Clay paste enters this body from a cartridge and leaves through a nozzle, driven by an auger. Datum: the auger's axis, z up, top face at z = −1.

- Auger: 11.8 mm flights on a 6 mm shank, flights up to z = −18.
- Two bearings 13 × 4 mm from the top face down, then a 0.5 mm shim and a pressure seal 12 × 3 mm.
- On top: a plate held by four M3 screws and four M3 studs on a 12.7 mm radius, 45° apart, the first on x.
- Nozzle: M20 × 1.5 outside thread, 12 mm long, ending at z = −91.
- Cartridge: G 3/4 outside thread, 14 mm long. Its axis leaves z = −33 toward +y, rising 38°, and ends 58 mm out.
- Bracket: flat face at y = +2, hollowed behind it to clear the barrel and the feed branch by 0.4 mm; M4 screws at x = ±15.5, z = −43 and −65, on 7 mm steel sleeves 10 mm long, which reach 2 mm into the bracket.
- Paste at 5 bar from the cartridge, and up to 10 bar in the auger's bore.
- 2,000 a year.

Two bores meet at a slant inside a body with threads on two axes. A mould would need long cores that seal against each other at an angle. Sintered nylon powder needs no tool and makes the crossing directly. Its holes come out small, so seats and threads are cut to size.

The auger bore is 12.4 mm, 0.3 mm clear of the flights all round. The feed widens from 10 mm at the auger to 17 mm at the cartridge, so the paste meets no step. The barrel is 21 mm across. Under the nozzle thread about 2.9 mm of wall remains, from a radius of 6.2 mm to 9.1 mm. For so thick a wall the stress peaks at the bore: 1 MPa × (9.1² + 6.2²) / (9.1² − 6.2²) = 2.7 MPa, which is little for nylon.

The top widens to a 34 mm collar, which gives room for eight 4 mm holes for heat-set inserts round the bearings. An 8 mm thick plate, 41 mm wide, meets the bracket. Its 6.9 mm holes grip the steel sleeves.

CAD program (build123d, mm):

```python
"""Extruder head."""

import math
from types import SimpleNamespace as Sizes
from build123d import *

LEAD = 0.4  # lead-in chamfers
NYLON_PRESS = 0.1  # interference on the diameter of a knurled sleeve in nylon
PILLAR = Sizes(af=5.5, stud=6, long_stud=10, boss=6)
SLEEVE = Sizes(bracket=(6.4, 9, 37), head=(4.3, 7, 10), nip=0.04)
EXTRUDER = Sizes(x=-69, y=-42, r=10.5, bore=6.2, top=-1, collar=17, collar_h=11, end=-91, thread=20, pitch=1.5, thread_h=12,
                 post=9, posts=30, plate=1, rise=38, feed=-33, branch=12.5, flare=22, spigot=58, mouth=8.5, bulge=(7.5, -6, -36))
INLET = Sizes(thread=26.44, pitch=1.814, long=14, relief=11.8, relief_h=6, washer=(8.5, 12, 2), squeezed=1.6)  # G 3/4
AUGER = Sizes(journal=2.5, shoulder=3.8, bearing=6.5, bearing_h=4, shank=3, seal=6, seal_h=3, shim=(4, 6.45, 0.5))  # two 695
WING = Sizes(wide=41, y=(-6, 2), z=(-70, -38), screw=15.5, rows=(-43, -65))  # the head's plate on the bracket
CUT = Mode.SUBTRACT


def broken(outline):
    """Corners (r, z) or (r, z, chamfer) of a closed outline, with the chamfers worked out."""
    points = []
    for i, (r, z, *edge) in enumerate(outline):
        for other in (outline[i - 1], outline[(i + 1) % len(outline)]) if edge else ():
            share = edge[0] / math.dist((r, z), other[:2])
            points.append((r + (other[0] - r) * share, z + (other[1] - z) * share))
        if not edge:
            points.append((r, z))
    return points


def turned(outline, mode=Mode.ADD, at=Plane.XY):
    """Revolves a closed outline about the plane's normal."""
    with BuildSketch(Plane(at.origin, at.x_dir, -at.y_dir), mode=Mode.PRIVATE) as half:
        Polygon(*broken(outline), align=None)
    return revolve(half.sketch, Axis(at.origin, at.z_dir), mode=mode)


def ring(inner, outer, z0, z1, edge=0, mode=Mode.ADD, at=Plane.XY):
    rim, bore = (edge,) * bool(edge), (edge,) * bool(edge and inner)
    return turned([(inner, z0, *bore), (outer, z0, *rim), (outer, z1, *rim), (inner, z1, *bore)], mode, at)


def block(x, y, z, mode=Mode.ADD):
    with Locations((sum(x) / 2, sum(y) / 2, sum(z) / 2)):
        Box(abs(x[1] - x[0]), abs(y[1] - y[0]), abs(z[1] - z[0]), mode=mode)


def both(size):
    return -size / 2, size / 2


def drilled(places, d, deep):
    """Holes that go down from each place, against its z."""
    with Locations(*places):
        Cylinder(d / 2, deep, align=(Align.CENTER, Align.CENTER, Align.MAX), mode=CUT)


def frame(origin, x, z):
    return Location(Plane(origin, x, z))


AT_FEED = Pos(0, 0, EXTRUDER.feed) * Rot(EXTRUDER.rise - 90, 0, 0)  # the cartridge's axis, from the head's
WING_SCREWS = [frame((x, WING.y[1], z), (1, 0, 0), (0, -1, 0)) for x in both(2 * WING.screw) for z in WING.rows]
WING_T = WING.y[1] - WING.y[0]
BORE_TOP = EXTRUDER.top - EXTRUDER.collar_h - 5
AUGER_BEARINGS = [EXTRUDER.top - n * AUGER.bearing_h for n in (2, 1)]
AUGER_SEAL = AUGER_BEARINGS[0] - AUGER.shim[2] - AUGER.seal_h
HEAD_SEATS = [(AUGER.bearing + LEAD, EXTRUDER.top), (AUGER.bearing, EXTRUDER.top - LEAD), (AUGER.bearing, AUGER_SEAL + AUGER.seal_h),
              (AUGER.seal, AUGER_SEAL + AUGER.seal_h), (AUGER.seal, AUGER_SEAL), (AUGER.shank + 0.3, AUGER_SEAL),
              (AUGER.shank + 0.3, BORE_TOP), (0, BORE_TOP), (0, EXTRUDER.top)]
POSTS = [Pos(x, y) for x in both(2 * EXTRUDER.post) for y in both(2 * EXTRUDER.post)]
PLATE_SCREWS = [Rot(0, 0, 45) * post for post in POSTS]


def branch_outline(air=0):
    """The feed branch; the cartridge screws onto its end."""
    e, start = EXTRUDER, EXTRUDER.spigot - INLET.long
    return [(0, 0), (e.r - 0.5 + air, 0), (e.branch + air, e.flare), (e.branch + air, start - INLET.relief_h - 1),
            (INLET.relief, start - INLET.relief_h), (INLET.relief, start - 1), (INLET.thread / 2, start), (INLET.thread / 2, e.spigot, 1),
            (0, e.spigot)]


e, neck = EXTRUDER, EXTRUDER.top - EXTRUDER.collar_h
run_out = e.end + e.thread_h + 1.5 * e.pitch
with BuildPart() as part:
    turned([(0, e.end), (e.thread / 2, e.end, 0.8), (e.thread / 2, run_out), (e.r, run_out),
            (e.r, BORE_TOP), (e.collar, neck), (e.collar, e.top, 1), (0, e.top)])
    turned(branch_outline(), at=Plane(AT_FEED))
    block(both(WING.wide), WING.y, WING.z)
    with Locations((0, *e.bulge[1:])):  # opposite the feed
        Sphere(e.bulge[0])
    ring(0, e.bore, e.end, BORE_TOP, mode=CUT)
    turned([(0, 0), (e.bore - 1.2, 0), (e.mouth, e.spigot), (0, e.spigot)], CUT, Plane(AT_FEED))
    turned(HEAD_SEATS, CUT)
    drilled([screw * Pos(0, 0, WING_T) for screw in WING_SCREWS], SLEEVE.head[1] - NYLON_PRESS, WING_T)
    drilled([post * Pos(0, 0, e.top) for post in POSTS + PLATE_SCREWS], 4, PILLAR.stud + 1)  # for heat-set inserts M3

result = part.part
```
